Design the hand pump body of an aquarium gravel siphon: one hand squeezes it with at most 60 N, it expels about 50 ml a stroke, and it recovers by itself against 2 kPa of suction. At each end, measured inward from the mouth of a rigid cup, it enters a bore of 23 mm that narrows to 22.8 mm at 10.5 mm deep, with a right-hand groove of 3 mm pitch, 0.6 mm deep, with 45° flanks; inside it goes a rigid sleeve of about 20.5 mm, which starts 1 mm in and rises in a 45° cone from 10.2 mm, where the joint must seal at 20 kPa. Either end must fit either cup, it carries fresh or salt water at 5 to 40 °C, it may be 75 mm across and 140 mm long between the cups, and 200,000 are needed a year.

A hand force of 60 N rules out stiff plastics, so I take soft PVC of 88 Shore A, about 25 MPa. It is blow moulded, since a core that fills the body could not come out through the neck.

The body is 64.5 mm across, inside the 75 mm limit, and 121 mm long. Twelve ring ribs at a pitch of 9.4 mm stiffen the 1.2 mm wall round its girth and act as the return spring.  The body holds about 240 ml, so a 50 ml stroke squeezes only a fifth of it.

Both necks are the same: 22.8 mm outside, 10.5 mm long, with two turns of thread 0.6 mm high. Boring them to 20.5 mm after blowing gives a true inside face. As the thread pulls in, the neck's end climbs the cone and is pinched by 0.3 mm of its 1.15 mm wall. At 20 kPa the hoop stress in the body is about 0.5 MPa.

CAD program (CadQuery, mm):

```python
"""Bulb. X runs along its axis, from the middle of the body; the mouths of the cups lie at x = -60.5 and 60.5."""

from math import radians, sin, tan
import cadquery as cq

DRAFT = 1
TAPER = tan(radians(DRAFT))
RIB_DS = (46.5, 53.5, 58.5, 61.5, 63.5, 64.5)  # from either end to the middle
RIB_PITCH, RIB_W, RIB_R = 9.4, 5.6, 3
GROOVE_W, GROOVE_DEPTH, GROOVE_R = 2.6, 3, 0.6
BULB_L, COLLAR_D, COLLAR_L, COLLAR_R = 121, 29, 2.5, 1.5
BULB_WALL = 1.2  # kept even by the parison's program
NECK_D, NECK_L, NECK_ROOT_R = 22.8, 10.5, 0.3
NECK_BORE = 20.5  # bored after blowing
THREAD_PITCH, THREAD_TURNS, THREAD_AT = 3, 2, 1.5  # the cups screw onto the necks
THREAD_H = 0.6
THREAD_W = 1.8


def outline(*corners):
    """A closed wire through corners (x, y) or (x, y, fillet radius), the first of them sharp."""
    points = [cq.Vector(c[0], c[1]) for c in corners]
    path = cq.Workplane("XY").moveTo(points[0].x, points[0].y)
    for i in range(1, len(corners)):
        corner = points[i]
        if len(corners[i]) == 2:
            path = path.lineTo(corner.x, corner.y)
            continue
        r = corners[i][2]
        back = (points[i - 1] - corner).normalized()
        ahead = (points[(i + 1) % len(points)] - corner).normalized()
        half = back.getAngle(ahead) / 2
        start = corner + back * (r / tan(half))
        middle = corner + (back + ahead).normalized() * (r / sin(half) - r)
        end = corner + ahead * (r / tan(half))
        path = path.lineTo(start.x, start.y).threePointArc((middle.x, middle.y), (end.x, end.y))
    return path.close()


def half_section(*corners):
    """The outline closed to the X axis, to be revolved."""
    return outline((corners[0][0], 0), *corners, (corners[-1][0], 0))


def bulb_section(spare=0):
    """Half the bulb's outside; spare lengthens both necks."""
    shoulder = BULB_L / 2
    half = []
    for k, d in enumerate(reversed(RIB_DS)):
        x, crest, root = k * RIB_PITCH, d / 2, d / 2 - GROOVE_DEPTH
        half += [(x - GROOVE_W / 2, root, GROOVE_R), (x + GROOVE_W / 2, root, GROOVE_R),
                 (x + (RIB_PITCH - RIB_W) / 2, crest, RIB_R), (x + (RIB_PITCH + RIB_W) / 2, crest, RIB_R)]
    half += [(shoulder - COLLAR_L, COLLAR_D / 2, GROOVE_R), (shoulder, COLLAR_D / 2, COLLAR_R),
             (shoulder, NECK_D / 2, NECK_ROOT_R), (shoulder + NECK_L + spare, NECK_D / 2)]
    return half_section(*half[:0:-1], *[(-x, *rest) for x, *rest in half[1:]])


def thread(start, turns, play=0):
    """The right-hand thread of a neck along X, with flanks of 45 degrees; play widens it to the cup's groove."""
    root, crest, half = NECK_D / 2 - 0.2, NECK_D / 2 + THREAD_H + play, THREAD_W / 2 - THREAD_H + play
    foot = half + crest - root
    path = cq.Wire.makeHelix(THREAD_PITCH, turns * THREAD_PITCH, NECK_D / 2)
    ridge = (
        cq.Workplane("XZ")
        .polyline([(root, -foot), (crest + 2 * half * TAPER, -half), (crest, half), (root, foot)])
        .close()
        .sweep(path, isFrenet=True)
    )
    place = cq.Location(cq.Plane.named("YZ", (start, 0, 0)))
    return cq.Workplane(obj=ridge.val().moved(place))


ridge = thread(BULB_L / 2 + THREAD_AT, THREAD_TURNS)
outside = bulb_section().revolve(360, (0, 0), (1, 0))
cavity = (
    bulb_section(spare=4 * BULB_WALL)
    .offset2D(-BULB_WALL, "intersection")
    .revolve(360, (0, 0), (1, 0))
)
bore = cq.Workplane("YZ").circle(NECK_BORE / 2).extrude(BULB_L / 2 + NECK_L, both=True)

result = (
    outside.cut(cavity)
    .cut(bore)
    .union(ridge)
    .union(ridge.rotate((0, 0, 0), (0, 0, 1), 180))
)
```
